We need the endless track for a pool robot that drives on tile and climbs wet walls. It runs over two toothed wheels 319.3 mm apart, with drum radii of 63.6 and 34.4 mm, pitch radii of 64.8 and 35.6 mm, and 40 and 22 grooves, each 2.35 mm deep. Measured from the wheels' inner face, the grooved drum ends at 24.3 mm. A plain guide groove, over 10 mm deep, follows to 33.7 mm, and the wheel's outer face is at 41 mm. The axles are fixed and nothing else will tension the track. It pulls up to 6 N in use, and 100 N if it jams. It works in chlorinated water with grit, and 120,000 are needed a year.

Fixed axles mean the track must be its own spring. I mould it in TPU as a closed loop with 94 teeth at 10.18 mm pitch, 957 mm long when fitted but moulded 1.5% short. The belt is 2.4 × 41 mm, so the stretch gives 98.4 mm² × 18 MPa × 0.015 = 26.6 N in each run. At the 6 N of normal driving the slack run of a new track still keeps 24 N. TPU relaxes when it stays stretched, and swells a little in water: if half the tension goes, the slack run keeps about 10 N and is still taut. In a jam the tight run carries 100 N, about 1 MPa, and the slack run goes loose, so a tooth may skip; that is to be tested.

Low teeth, 2 mm high, sit in the drums' grooves. Beside them each tooth grows to 7 mm over an 8 mm width and runs in the guide groove with about 0.7 mm on either side. That keeps the track on when the robot turns.

Outside, every second tooth has a cleat 3.2 mm high, wider at its ends. Inside, the mould parts through the guide teeth. Outside, the cleats' wider ends would lock it, so slides there draw outward. The finished loop is stretched over the wheels by hand.

The part in FreeCAD (millimetres):

```python
"""Track, drawn as it lies on the wheels; z = 0 is at their inner face. With stretch = 0.015 it is drawn as moulded: shorter by that share, and its belt thicker by as much."""

import FreeCAD as App
import Part
from FreeCAD import Vector
from math import atan2, cos, degrees, hypot, pi, radians, sin

WHEELBASE = 318
TRACK_WIDTH = 41
TRACK_PITCH, TRACK_TEETH, FRONT_TEETH, REAR_TEETH = 10.18, 94, 40, 22
BELT, CLEAT = 2.4, 3.2
TOOTH_HIGH, TOOTH_ROOT, TOOTH_TIP = 2.0, 4.0, 2.8
GUIDE_FROM, GUIDE_TO, GUIDE_HIGH, GUIDE_TIP = 25, 33, 7, 2.2
FRONT_R, REAR_R = (teeth * TRACK_PITCH / (2 * pi) for teeth in (FRONT_TEETH, REAR_TEETH))
FRONT_Z, REAR_Z = (r + BELT / 2 + CLEAT for r in (FRONT_R, REAR_R))
SLOPE = degrees(atan2(REAR_Z - FRONT_Z, WHEELBASE))  # of the line through both axles


def polar(r, angle):
    return r * cos(radians(angle)), r * sin(radians(angle))


def block(corners, way):
    """The face inside these corners (x, y, z), extruded along way."""
    points = [Vector(*c) for c in corners]
    return Part.Face(Part.makePolygon(points + points[:1])).extrude(way)


SPAN = hypot(WHEELBASE, FRONT_Z - REAR_Z)


def track_path(grow, span):
    """The track's pitch line, its front arc first, with the front axle at the origin and the rear axle on x."""
    a, r1, r2 = 90 + SLOPE, FRONT_R + grow, REAR_R + grow

    def front(angle):
        return Vector(*polar(r1, angle))

    def rear(angle):
        return Vector(*polar(r2, angle)) + Vector(span, 0, 0)

    return [Part.Arc(front(a), front(180), front(-a)).toShape(),
            Part.makeLine(front(-a), rear(-a)),
            Part.Arc(rear(-a), rear(0), rear(a)).toShape(),
            Part.makeLine(rear(a), front(a))]


def track_places(count, span):
    """Even steps along the pitch line from its foremost point, each with x along the track and y inward."""
    edges, places = track_path(0, span), []
    length = sum(e.Length for e in edges)
    for k in range(count):
        s = (edges[0].Length / 2 + k * length / count) % length
        for edge in edges:
            if s <= edge.Length:
                t = edge.FirstParameter + (edge.LastParameter - edge.FirstParameter) * s / edge.Length
                along = edge.tangentAt(t)
                turn = App.Rotation(Vector(0, 0, 1), degrees(atan2(along.y, along.x)))
                places.append(App.Placement(edge.valueAt(t), turn))
                break
            s -= edge.Length
    return places


def tooth(root, tip, high, z, sunk=0.6):
    return [(-root / 2, BELT / 2 - sunk, z), (root / 2, BELT / 2 - sunk, z),
            (tip / 2, BELT / 2 + high, z), (-tip / 2, BELT / 2 + high, z)]


stretch = 0.0

out, span, half = -BELT / 2, SPAN - stretch * TRACK_PITCH * TRACK_TEETH / 2, BELT * (1 + stretch) / 2
width = Vector(0, 0, TRACK_WIDTH)

outer, inner = (Part.Face(Part.Wire(track_path(grow, span))).extrude(width) for grow in (half, -half))
belt = outer.cut(inner)

teeth = block(tooth(TOOTH_ROOT, TOOTH_TIP, TOOTH_HIGH, 0), Vector(0, 0, GUIDE_FROM)).fuse(
    block(tooth(TOOTH_ROOT + 0.4, GUIDE_TIP, GUIDE_HIGH, GUIDE_FROM), Vector(0, 0, GUIDE_TO - GUIDE_FROM)))

ridge = block([(-2.6, out + 0.7, 0), (2.6, out + 0.7, 0), (0.9, out - CLEAT, 0), (-0.9, out - CLEAT, 0)], width)
ends = block([(-7, out + 1, 0), (-7, out - 1.6, 0), (-7, out - CLEAT - 0.4, 1.5),
              (-7, out - CLEAT - 0.4, TRACK_WIDTH - 1.5), (-7, out - 1.6, TRACK_WIDTH), (-7, out + 1, TRACK_WIDTH)],
             Vector(14, 0, 0))
wide = block([(-5.6, out + 0.7, 0), (5.6, out + 0.7, 0), (0.9, out - CLEAT, 0), (-0.9, out - CLEAT, 0)], width)
horns = [wide.common(block([(-6, -9, z), (6, -9, z), (0, -9, z + 6 * way)], Vector(0, 18, 0)))
         for z, way in ((0, 1), (TRACK_WIDTH, -1))]
cleat = ridge.multiFuse(horns).common(ends).removeSplitter()

parts = [teeth.transformed(place.toMatrix()) for place in track_places(TRACK_TEETH, span)]
parts += [cleat.transformed(place.toMatrix()) for place in track_places(TRACK_TEETH // 2, span)]

result = belt.multiFuse(parts).removeSplitter()
Part.show(result)
```
